- Ends the rotation of a robot's upright axis: a swinging tab strikes it from either side.
- Datum: the mounting face and the rotation axis. Angles count from the block's middle.
- On a 283 mm circle the mount offers M10 threads at ±24°, ±38° and ±46°, and 12 mm dowels of unhardened steel (ISO 2338) at 0° and ±31° that stand 16 mm proud.
- The tab is 25 mm thick, 52 to 77 mm above the face, and reaches to 150 mm radius. Its two striking planes are parallel to the radii at ±45°, 74 mm from them toward the middle.
- Room: radius 130 to 152 mm. From 56 mm up, a fixed collar fills everything inside 136.5 mm radius.
- Crash force: up to 65 kN.
- 300 robots a year, one block each.

A 65 kN blow sets the material. Tab and block overlap on about 12.8 × 25 mm, which is 203 MPa of contact pressure, so I choose 42CrMo4. It is sand-cast near its shape, quenched and tempered to a yield of at least 700 MPa, and milled all over.

The foot is a ring segment 40 mm high, from 132 to 151 mm radius and ±50° long, which takes in all six screws. A horn rises from its middle to 77 mm, level with the tab's top. Its flanks lie in the tab's striking planes, so contact is flat. Above 50 mm the horn steps out to 139 mm radius and clears the collar by 2.5 mm. The tab pushes at 45° to the block's middle, so 46 kN acts outward on a horn 12 mm thick. It lands on one end of the horn, so I count only that half. With a sharp inner corner at the step, that would be 46 kN × 14.5 mm / 865 mm³, about 770 MPa, and even the tempered steel would fall 70 MPa short. So that corner, at 139 mm radius and 50 mm height, has a 5 mm fillet, which ends 1 mm below the collar. The worst section lies in the fillet, 53 mm up, where the horn is 12.4 mm thick: 44 kN × 12 mm / 925 mm³, about 570 MPa. Structural steel wouldn't bear that; the tempered steel does.

The dowels carry the shear, but not evenly, since the blow passes 34 mm beside the middle of the three. The outer one on the struck side takes 33 kN: 33 kN / 113 mm² = 292 MPa. The mount's unhardened dowels yield in shear at about 240 MPa, so hardened ones of the same size (ISO 8734) must take their place. Their holes are blind, 18 mm deep, since the middle one lies under the horn. They are reamed to 12.03 mm so the block slips over three pins, and are plugged during zinc plating.

The model, in CadQuery:

```python
"""Stop block."""

import math
import cadquery as cq

CLEARANCE = {10: 11}  # ISO 273 medium
SLIP = 0.03  # play of the dowels in their holes


def polar(radius, angle):
    return (radius * math.cos(math.radians(angle)), radius * math.sin(math.radians(angle)))


STOP_BLOCK = (264, 302, 40)
STOP_BLOCK_HALF = 50
STOP_HORN, STOP_HORN_ANGLE, STOP_HORN_FACE = ((STOP_BLOCK[0], 50), (278, 77)), 45, 74  # bores and heights; angle of the radii that the flanks are parallel to; the flanks' distance from these, toward the middle
STOP_HORN_FILLET = 5  # in the inner corner at the horn's step, where the blow bends it most; ends below the collar
STOP_CIRCLE = sum(STOP_BLOCK[:2]) / 2
STOP_BLOCK_BOLTS = [polar(STOP_CIRCLE / 2, a) for a in (-46, -38, -24, 24, 38, 46)]
STOP_PIN = 12
STOP_PIN_DEPTH = 18
STOP_BLOCK_PINS = [polar(STOP_CIRCLE / 2, a) for a in (-31, 0, 31)]


def segment(bore_d, d, half, height, past=0):
    """A piece of a ring. Its ends are parallel to the radii at two angles, and lie past beyond them."""
    inner, outer = bore_d / 2, d / 2
    inner_end = half + math.degrees(math.asin(past / inner))
    outer_end = half + math.degrees(math.asin(past / outer))
    return (
        cq.Workplane("XY")
        .moveTo(*polar(inner, -inner_end))
        .threePointArc((inner, 0), polar(inner, inner_end))
        .lineTo(*polar(outer, outer_end))
        .threePointArc((outer, 0), polar(outer, -outer_end))
        .close()
        .extrude(height)
    )


# foot, and the two steps of the horn
stop = segment(*STOP_BLOCK[:2], STOP_BLOCK_HALF, STOP_BLOCK[2])
for bore, height in STOP_HORN:
    stop = stop.union(segment(bore, STOP_BLOCK[1], STOP_HORN_ANGLE, height, -STOP_HORN_FACE))

stop = stop.edges(
    cq.selectors.NearestToPointSelector((STOP_HORN[1][0] / 2, 0, STOP_HORN[0][1]))
).fillet(STOP_HORN_FILLET)

bolt_holes = (
    cq.Workplane("XY")
    .pushPoints(STOP_BLOCK_BOLTS)
    .circle(CLEARANCE[10] / 2)
    .extrude(STOP_BLOCK[2])
)

# reamed hole, with the drilled core and its 140 degree point beyond
ream = (STOP_PIN + SLIP) / 2
core = (STOP_PIN - 0.25) / 2
deep = STOP_PIN_DEPTH + 1
pin_hole = (
    cq.Workplane("XZ")
    .polyline([
        (0, 0),
        (ream, 0),
        (ream, STOP_PIN_DEPTH),
        (core, STOP_PIN_DEPTH),
        (core, deep),
        (0, deep + core * math.tan(math.radians(20))),
    ])
    .close()
    .revolve(360, (0, 0), (0, 1))
)

stop = stop.cut(bolt_holes)
for x, y in STOP_BLOCK_PINS:
    stop = stop.cut(pin_hole.translate((x, y, 0)))

result = stop
```
